The underside of a satellite's base deck looks at cold space outside the launcher ring and would lose the equipment's heat. A cover is needed there, for two satellites a year.

Datum: the deck's centre, seen from above, x to the right, y to the rear.

- Deck edge: ten corners on radius 652, every 28.5 degrees from 51.75 off the front; straight front edge at y = -472, from x = -423 to 423.
- Launcher ring: its wall stands down from the deck, 464 mm outside radius.
- Three flanged fittings, 50 x 26 mm, at (191, 526), (-191, 526) and (-521, -232).
- Two hexagon posts, 8 mm across flats, at (560, -215) and (575, -135).
- Deck underside: pockets 19 mm deep between ribs at least 6 mm wide, one of which follows the edge.
- Pass no more than 5 % of the radiant heat.
- The cover is fitted before the ring and the fittings.

In vacuum only radiation matters, so many thin reflecting layers insulate better than any thick one. I use twenty crinkled layers of aluminised polyester film under amber polyimide. I expect them to pass about 3 %, as long as they lie loose and touch only at their creases, in a lay-up about 5 mm thick. The program draws it as one smooth sheet of 0.5 mm.

A knife on a cutting table cuts the whole lay-up in one pass, so the layers match and no die is needed. A laser would melt the polyester and weld the layers' edges together, and heat would cross there. The outline stays 1 mm inside the deck's edge. The ring opening is 930 mm across, 1 mm clear of the wall all round. That leaves a neck only 6 mm wide at the middle of the front edge; it keeps the blanket in one piece but has to be handled with care.

The fittings get round 64 mm holes, since their flanges measure 56 mm at most across the corners and a round hole suits any angle. The posts get 12 mm holes. Tape holds the blanket to the deck's ribs. All the film is bought perforated, with holes too small to draw. Otherwise the air in the pockets and between the layers can't get out fast enough as the rocket climbs, and lifts the blanket off its tape. The small holes of one layer seldom lie over those of the next, so hardly any heat gets straight through.

By itself the blanket would miss the 5 %. Its holes and the 1 mm gaps at the deck's edge and at the ring leave 16,800 of 507,000 mm² bare, which is 3.3 %. With 3 % through the rest, that makes 6.2 %. So once the ring and the fittings are on, aluminised tape closes both gaps, and a slit patch of the same lay-up, 80 mm across, is taped over each 64 mm hole round its fitting. Only the straight front edge gets no tape, because the optical bench is screwed flat against it. That leaves 850 mm² bare there, 230 at the posts and 2,100 at the fittings' bodies, which are up to 30 mm wide where they pass the blanket. Together these are 3,200 mm², or 0.6 %, and with 3 % through the rest the cover passes 3.6 %.

The part in CadQuery (millimetres):

```python
"""Outer deck blanket. All its film is perforated, to let the air out during the climb."""

import math
import cadquery as cq

Z = cq.Vector(0, 0, 1)


def sin(angle):
    return math.sin(math.radians(angle))


def cos(angle):
    return math.cos(math.radians(angle))


Z_DECK, Z_HAT, Z_TOP = 200, 500, 1580  # top of the base deck, foot of the solar panels, top deck
R_BASE, R_TOP = 655, 555  # over the corners
WHITE_ANGLE, FACET_ANGLE = 46.5, 28.5  # what the front facet, number 11, and each of facets 0 to 10 span round the centre
BLANKET_T = 0.5  # the loose lay-up is drawn as one smooth sheet
DECK_INSET = 3
RING_WALL = (460, 464)
Y_BENCH = -480
BENCH_T = 8


def corner(k, z):
    radius = R_BASE + (R_TOP - R_BASE) * (z - Z_DECK) / (Z_TOP - Z_DECK)
    angle = WHITE_ANGLE / 2 + k % 12 * FACET_ANGLE
    return cq.Vector(radius * sin(angle), -radius * cos(angle), z)


def facet(k, z=Z_HAT):
    """The outside of facet k, about its middle at height z: x along it, y up the slope, z outward."""
    a, b = corner(k, z), corner(k + 1, z)
    return cq.Plane((a + b) * 0.5, b - a, (b - a).cross(corner(k, z + 100) - a))


def lean(k):
    return math.degrees(math.asin(facet(k).zDir.z))


def plan(z, depth):
    """The twelve corners at height z of a skin that lies depth under the outside."""
    ways = [facet(k).xDir.cross(Z) for k in range(12)]
    far = [ways[k].dot(corner(k, z)) - depth / cos(lean(k)) for k in range(12)]
    points = []
    for k in range(12):
        a, b = ways[k - 1], ways[k]
        points.append(((far[k - 1] * b.y - far[k] * a.y) / a.cross(b).z, (far[k] * a.x - far[k - 1] * b.x) / a.cross(b).z))
    return points


def polar(angle, radius):
    """A place on a deck, so many degrees round from the front."""
    return (radius * sin(angle), -radius * cos(angle))


Y_DECK = Y_BENCH + BENCH_T  # the deck's straight front edge
PILLARS = [(560, -215), (575, -135)]
WHIP_AT = [polar(angle, 560) for angle in (160, -160)]
ROLL_SENSOR_AT = polar(-66, 570)  # under the deck, where it sees the horizon past the base


def deck_outline(margin=0):
    corners, y = plan(Z_DECK, DECK_INSET + margin), Y_DECK + margin
    (x0, y0), (x1, y1) = corners[:2]
    front = x0 + (x1 - x0) * (y - y0) / (y1 - y0)
    return [(front, y), *corners[1:11], (-front, y)]


result = (
    cq.Workplane("XY")
    .polyline(deck_outline(1))
    .close()
    .pushPoints([(0, 0)])
    .circle(RING_WALL[1] + 1)
    .pushPoints([*WHIP_AT, ROLL_SENSOR_AT])
    .circle(64 / 2)  # each is patched once its fitting is on
    .pushPoints(PILLARS)
    .circle(12 / 2)
    .extrude(BLANKET_T)
)
```
